Keep grease in a ball bearing and dust and rain out, at -15 to 80 °C, yet let surplus grease escape at under 1 bar when someone uses a grease gun. The seal stands still in a groove of the outer ring, 72 mm in diameter and 1.3 mm wide, with a radius of 0.5 mm in its inner corner and a ramp 0.5 mm long that leads out to an opening of 71.2 mm, and closes on a ground steel land of 52 mm that turns at up to 1,500 rpm. It's stiffened by a flat steel ring, 69 mm outside, 57 mm inside and 0.5 mm thick, flush with the groove's inner side, and a disc turns 2.2 mm outward of that side; the yearly need is 400,000.

Grease and 80 °C suit nitrile rubber. It's compression moulded straight onto the steel ring, which is phosphated and coated with a bonding agent beforehand; without that the rubber would peel off. The heat of the mould cures the rubber and the bond together.

The bead is 72.4 mm across, so the groove squeezes it by 0.2 mm all round. To get there it gives 0.6 mm at the opening, and a small chamfer on its outer edge finishes it. Over the steel the rubber is 0.8 mm thick. The bead ends 1.6 mm from the groove's inner side, 0.6 mm short of the turning disc.

The lip's free bore is 51.5 mm, a squeeze of 0.25 mm on the land, over a flat 0.3 mm wide. It leans outward by 0.6 mm, so pressure from inside lifts it and lets old grease pass. At 1,500 rpm it rubs at 4.1 m/s. The pressure at which it opens has to be tested.

The model, in FreeCAD:

```python
"""Seal."""

import FreeCAD as App
import Part
from FreeCAD import Vector

LAND_D = 52
SEAL_GROOVE_WIDTH = 1.3
SEAL_GROOVE_D = 72
SEAL_GROOVE_R = 0.5
WASHER_D, WASHER_BORE_D, WASHER_T = 69, 57, 0.5
RUBBER_T, RUBBER_BLEND, BEAD_SQUEEZE, BEAD_CHAMFER = 0.8, 0.5, 0.2, 0.3
LIP_SQUEEZE, LIP_LEAN, LIP_FLAT = 0.25, 0.6, 0.3  # the lip leans outward and lets old grease pass


def seal_section():
    """The rubber's inboard and outboard sides, each from the lip's edge to the bead."""
    lip, root, rim, bead = LAND_D / 2 - LIP_SQUEEZE, WASHER_BORE_D / 2 - RUBBER_BLEND, WASHER_D / 2, SEAL_GROOVE_D / 2 + BEAD_SQUEEZE
    skin, edge, top = WASHER_T + RUBBER_T, WASHER_T + LIP_LEAN, SEAL_GROOVE_WIDTH
    inboard = [(lip, edge + LIP_FLAT), (lip, edge), (root, WASHER_T), (rim, WASHER_T), (rim, 0), (bead - SEAL_GROOVE_R, 0), (bead, top / 2)]
    outboard = [(lip, edge + LIP_FLAT), (lip + LIP_FLAT, edge + 2 * LIP_FLAT), (root + RUBBER_BLEND, skin), (rim - RUBBER_BLEND, skin),
                (rim, top + BEAD_CHAMFER), (bead - BEAD_CHAMFER, top + BEAD_CHAMFER), (bead, top), (bead, top / 2)]
    return inboard, outboard


inboard, outboard = seal_section()
points = [Vector(r, 0, z) for r, z in inboard + outboard[-2:0:-1]]
section = Part.Face(Part.makePolygon(points + points[:1]))
seal = section.revolve(Vector(0, 0, 0), Vector(0, 0, 1), 360)

result = seal
Part.show(result)
```
